Behind the cross beam of a bench robot lie a motor and the head's cables, which need a removable cover. Take the origin at mid-span, on the beam's back face and at its centre height; y points rearward.

The beam's top and bottom faces are at z = ±61, with M3 threads at x = −200, 0 and 200, y = −5. Columns stand at x = ±242.5 and end at y = 31, where the cover should finish flush. The 60 mm motor at x = 195 reaches y = 27. Outside, a tray for the cable chain hangs on three M4 screws at x = −220, −140 and −60, z = −47, and loads them with about 10 N. Cables leave through an oval grommet for a 54 × 18 mm slot, centred at x = −15, z = −24. Make 200 a year for indoor use.

A channel that laps over the beam's top and bottom covers everything with two bends and needs no brackets. I make it from 1.2 mm DC01, laser-cut, bent and powder coated.

The flanges lie on the beam at z = ±61 and reach 12 mm forward of its back face, so the M3 screws at y = −5 have 7 mm of sheet in front of them. The back is flush with the columns at y = 31. Its inner face is at 29.8, which leaves 2.8 mm behind the motor. At 484 mm long, the cover has 0.5 mm free at each column and can be drawn straight back.

Threads would not hold in sheet this thin, so the three tray positions are 5.4 mm holes for pressed-in M4 nuts. The tray can then be screwed on from outside.

CAD program (OpenSCAD, mm):

```openscad
// Covers the X motor and the head's cables. The brief's origin, on the beam's back face, is at (0, 84, 551) here; the axes point the same way.

$fn = 96;

eps = 0.01;

THIN = 1.2;
EDGE_BREAK = 0.3;  // brushed on at the bench, where a piece is too large for the tumbler
CLEAR_M3 = 3.4;
CLINCH_HOLE_M4 = 5.4;

SPAN_HALF = 242.5;
COLUMN_D = 115;
BEAM_Z = 551;
BEAM_HALF = 61;
BACK_SCREWS_X = [-200, 0, 200];
BACK_SCREWS_Y = 79;
CHAIN_R = 48;
CHAIN_Z = 622;
CHAIN_LOW = CHAIN_Z - 2 * CHAIN_R;
CHAIN_WAY = [-15, COLUMN_D, CHAIN_LOW + 1];
CHAIN_WAY_SIZE = [18, 36];  // width, distance between the end centres
CHAIN_TRAY_SCREWS = [for (x = [-220, -140, -60]) [x, COLUMN_D, 504]];

length = 2 * (SPAN_HALF - 0.5);
half = BEAM_HALF + THIN;
front = BACK_SCREWS_Y - 7;
bend = 2 * THIN;  // outside radius

// Extrudes a (y, z) section along x, with z measured from the beam's middle.
module along_x(from, size) {
    translate([from, 0, BEAM_Z])
        rotate([90, 0, 90])
            linear_extrude(size) children();
}

// The area enclosed by the cover, inset from its outside, from y = start to the back.
module enclosed(inset, start) {
    hull() {
        for (side = [-1, 1])
            translate([COLUMN_D - bend, side * (half - bend)])
                circle(bend - inset);
        translate([start, inset - half])
            square([1, 2 * (half - inset)]);
    }
}

// The outside of the cover, with its edges broken.
module outside(edge) {
    hull() {
        along_x(edge - length / 2, length - 2 * edge) enclosed(0, front + edge);
        along_x(-length / 2, length) enclosed(edge, front);
    }
}

// The room inside the cover, widened at its open ends and front.
module inside(edge) {
    wide = edge + eps;
    inner = half - THIN;

    along_x(-length / 2 - 1, length + 2) enclosed(THIN, front - 1);

    for (side = [0, 1])
        mirror([side, 0, 0])
            hull() {
                along_x(length / 2 - edge, eps) enclosed(THIN, front - 1);
                along_x(length / 2 + eps, eps) enclosed(THIN - wide, front - 1);
            }

    along_x(-length / 2 - 1, length + 2)
        polygon([
            [front - eps, -inner - wide],
            [front + edge, -inner],
            [front + edge, inner],
            [front - eps, inner + wide]
        ]);
}

// A slot along x, cut towards +y, with its radius going from r1 to r2.
module slot(play, h, r1, r2) {
    hull()
        for (x = [-play / 2, play / 2])
            translate([x, 0, 0])
                rotate([-90, 0, 0])
                    cylinder(h = h, r1 = r1, r2 = r2);
}

module chain_way(edge) {
    r = CHAIN_WAY_SIZE[0] / 2;
    play = CHAIN_WAY_SIZE[1];
    wide = edge + eps;

    translate(CHAIN_WAY) {
        translate([0, -THIN - eps, 0]) slot(play, THIN + 2 * eps, r, r);
        translate([0, -THIN - eps, 0]) slot(play, wide, r + wide, r);
        translate([0, -edge, 0]) slot(play, wide, r, r + wide);
    }
}

module beam_rear_cover(edge = EDGE_BREAK) {
    difference() {
        outside(edge);
        inside(edge);

        for (x = BACK_SCREWS_X)
            translate([x, BACK_SCREWS_Y, BEAM_Z])
                cylinder(h = 2 * half + 2, d = CLEAR_M3, center = true);

        for (p = CHAIN_TRAY_SCREWS)
            translate(p + [0, 1, 0])
                rotate([90, 0, 0])
                    cylinder(h = THIN + 2, d = CLINCH_HOLE_M4);

        chain_way(edge);
    }
}

beam_rear_cover();
```
